- Closes the opening in front of a camera and its ring light on a robot's wrist, against dust and splashes.
- The cover's end wall has a round opening of 28. The window sits against the wall's inner face.
- Two screw channels inside the cover leave 34.6 between them, centred on the opening.
- The camera's front stands 2.5 behind the wall's inner face and must not be touched.
- It must be clear and flat, without marks in the lens's view.
- No load but cleaning and light knocks.
- 300 a year.

A flat disc is enough, and clear acrylic sheet already has the optical surface that a moulding would need a polished tool for. At 300 a year I laser cut it, which also leaves a smooth edge.

The diameter is 34. That gives a 3 mm rim all round the 28 opening for the adhesive, and just passes between the screw channels. Placed inside, the disc is pushed against the wall by nothing but glue, yet a knock from outside meets only the part within the opening.

Of the 2.5 mm before the camera I use 2 for the sheet, so 0.5 remains, less the thin layer of glue. The sheet must be extruded: that keeps within 0.2 of its thickness, and the camera's front stays free. Cast sheet may be 0.6 too thick and would touch it. The protective film comes off the outer face just before gluing, so that the adhesive grips the acrylic; on the inner face it stays on until the window is glued in.

The model, in build123d:

```python
"""Camera window."""

from build123d import *

WINDOW_D = 34
WINDOW_T = 2


def turned(half, mode=Mode.ADD, on=Plane.XY):
    """Revolves a half section of (radius, height) or (radius, height, chamfer) about the plane's normal."""
    points = []
    for before, corner, after in zip(half[-1:] + half, half, half[1:] + half[:1]):
        here = Vector(corner[:2])
        points += [here + (Vector(p[:2]) - here).normalized() * corner[2] for p in (before, after)] if len(corner) > 2 else [here]
    with BuildSketch(Plane(on.origin, -on.x_dir, on.y_dir)) as section:
        with BuildLine():
            Polyline(*points, close=True)
        make_face()
    revolve(section.sketch, Axis(on.origin, on.z_dir), mode=mode)


def ring(bore, d, z0, z1, mode=Mode.ADD, on=Plane.XY):
    turned([(bore / 2, z0), (d / 2, z0), (d / 2, z1), (bore / 2, z1)], mode, on)


with BuildPart() as window:
    ring(0, WINDOW_D, 0, WINDOW_T)

result = window.part
```
